- A branch that leads water from a high-pressure pipe down to one spray nozzle, in the header of a car wash.
- Datum: the pipe's axis. The pipe is stainless, 22 × 2.5, with a 12 mm hole in its lower wall.
- The header's floor is a 1 mm sheet whose top face lies 61 below the axis, with a 16 mm hole under the branch.
- The nozzle comes up through that hole. It has a G1/4 male thread 10 long, and its shoulder seats on the floor's underside.
- Pressure 70 bar; flow 4.7 L/min of water.
- Yearly quantity: 240.

The branch has to be tight at 70 bar and end exactly on the floor sheet, so it is turned from 304 bar in one piece and TIG welded to the pipe.

An 11.9 neck enters the 12 mm hole and locates the boss. Below it a cone opens to the full 22 diameter, which leaves a groove round the pipe for the weld. The neck reaches 2 into the pipe's bore.

The lower end lies 61 from the axis. The nozzle's shoulder then clamps the floor sheet against it, and the boss's face, 20 across inside its chamfer, covers the 16 hole. Of the nozzle's thread 9 mm engages; the boss is tapped 12 deep.

A 6 mm bore passes 4.7 L/min at 2.8 m/s, so it costs little pressure. Round the thread the wall is 4.4, where 70 bar gives only about 15 MPa.

The model, in CadQuery:

```python
"""Top boss."""

from math import radians, tan
import cadquery as cq

G14 = (13.157, 1.337)
G14_DRILL = 11.8
SMALL_TUBE = 40
HEADER_Z = 2400
PAN_T = 1
SLIP = 0.1
CHASSIS_Z = HEADER_Z + PAN_T
CHASSIS_TOP = CHASSIS_Z + SMALL_TUBE
PIPE_D = 22
CLAMP_H = 36
CLAMP_PLATE_T = 3
TOP_PIPE_Z = CHASSIS_TOP + CLAMP_PLATE_T + CLAMP_H / 2
BOSS_HOLE = 12
NECK_START = 6.5
NECK_END = 20


def turned(profile):
    """A solid about z from corners (diameter, z)."""
    points = [(d / 2, z) for d, z in profile]
    return cq.Workplane("XZ").polyline(points).close().revolve(360, (0, 0, 0), (0, 1, 0))


def drilled(top, diameter, depth):
    """A blind hole with the drill's point."""
    tip = diameter / 2 / tan(radians(59))
    return turned([(0, top), (diameter, top), (diameter, top - depth), (0, top - depth - tip)])


TOP_BOSS_L = TOP_PIPE_Z - CHASSIS_Z
BOSS_BORE = 6
BOSS_THREAD = 12
BOSS_DRILLED = 16


def stub_outline(hole, length):
    """A branch whose neck is welded into a hole in a pipe; z runs from the pipe's axis."""
    neck = hole - SLIP
    return [
        (0, NECK_START),
        (neck - 2 * 0.3, NECK_START),
        (neck, NECK_START + 0.3),
        (neck, NECK_END - 4),
        (PIPE_D, NECK_END + 1),
        (PIPE_D, length - 1),
        (PIPE_D - 2 * 1, length),
        (0, length),
    ]


def nozzle_boss(length):
    return (
        turned(stub_outline(BOSS_HOLE, length))
        .faces(">Z")
        .workplane(origin=(0, 0, length))
        .hole(BOSS_BORE)
        .cut(drilled(length, G14_DRILL, BOSS_DRILLED))
        .faces(">Z")
        .workplane(origin=(0, 0, length))
        .hole(G14[0], BOSS_THREAD)  # G1/4
    )


result = nozzle_boss(TOP_BOSS_L)
```
